At the foot of a telescopic leg, a welded box joins the round leg tube to the plate that carries the wheel motor. This part closes the box at the top and holds the tube there; a floor holds it 130 mm lower. Taking the tube's axis as datum, the tube is 114.3 mm in diameter. The motor plate is 300 mm wide and stands from 57.2 to 76.2 mm outward. Two cheeks, with outer faces 150 mm either side, run from the motor plate to 80 mm inward. All their upper edges are level. Wheel load and drive pull together try to tilt the tube, which puts about 20 kN across the vehicle and 17 kN along it into this part. It works in mud and wet crop. The yearly need is four.

The forces lie in the plane of the part, so a flat plate does the job. It covers the box fully, 300 by 156.2 mm, and rests on the motor plate and both cheeks, so it can be welded to all three.

The hole is 114.7 mm. That leaves 0.2 mm round the tube, enough to slip the plate down its length and small enough to weld.

The narrowest sections are beside the hole, 22.7 mm on the inner side and 18.9 mm on the outer. At 12.7 mm thick they have 527 mm² together, so 17 kN gives 32 MPa. S355 carries that with ample reserve for shocks and for the weld round the tube. The plate is laser-cut complete, with corners rounded by 5 mm, and needs no machining.

The model, in OpenSCAD:

```openscad
// Front foot top.

$fn = 96;

T13 = 12.7;
T19 = 19.05;
WELD_GAP = 0.4; // round a tube in a cut hole
FOOT_W = 300;
FOOT_BACK = 80;
INNER_TUBE = 114.3; // outside diameter
PLATE_Y = INNER_TUBE / 2;

thickness = T13;
round_by = 5;
hole = INNER_TUBE + WELD_GAP;
eps = 0.01;

module outline() {
    offset(r = round_by)
        offset(delta = -round_by)
            translate([-FOOT_W / 2, -FOOT_BACK])
                square([FOOT_W, FOOT_BACK + PLATE_Y + T19]);
}

difference() {
    linear_extrude(thickness)
        outline();
    translate([0, 0, -eps])
        cylinder(d = hole, h = thickness + 2 * eps, $fn = 256);
}
```
